Behind the towing point of a slope mower, the chassis has only a 4 mm rear wall folded up from a 4 mm floor. Something must lead the towing pull from wall to floor. Measure from the inside corner of the two, forward along the floor and up the wall.

1. The pull is 6000 N rearward, 116 mm up, on the centre line. It enters through an 8 mm lug on the wall's outer face, from 76 to 156 mm up.
2. The corner has an inside bend radius of 6 mm.
3. The wall is 198 mm high. The floor is free for 185 mm.
4. A cross beam stands on the floor 170 mm ahead. At its foot is an opening 24 mm wide and 36 mm high, on the centre line.
5. Water must not be trapped in the corner.
6. Quantity: 40 a year.

Left alone, the 4 mm wall would bend about its fold. A triangular web in the lug's own plane turns the pull into forces along its edges instead. It is flat, so it is laser-cut from 8 mm S355, the lug's thickness, and welded in.

It stands 180 mm up the wall, past both ends of the lug, and runs 180 mm along the floor. The moment at its foot is 6000 x 116 = 696 N m. On a foot 170 mm long and 8 mm thick that makes 18 MPa. The corner is cut off by 10 mm, which clears the bend and lets water through. The front tapers to a toe 12 mm high. Where it meets the cross beam it is about 23 mm high, so it passes through the opening.

The model, in CadQuery:

```python
"""Tow gusset."""

import cadquery as cq

LEVER = 8
PAN_Z = 180
TOW_Z = 300

# stands behind the tow lug in the corner of the rear pan
high, long = TOW_Z + 60 - PAN_Z, 180

result = (
    cq.Workplane("XY")
    .polyline([(0, 10), (10, 0), (long, 0), (long, 12), (30, high), (0, high)])
    .close()
    .extrude(LEVER)
    .edges("|Z")
    .fillet(3)
)
```
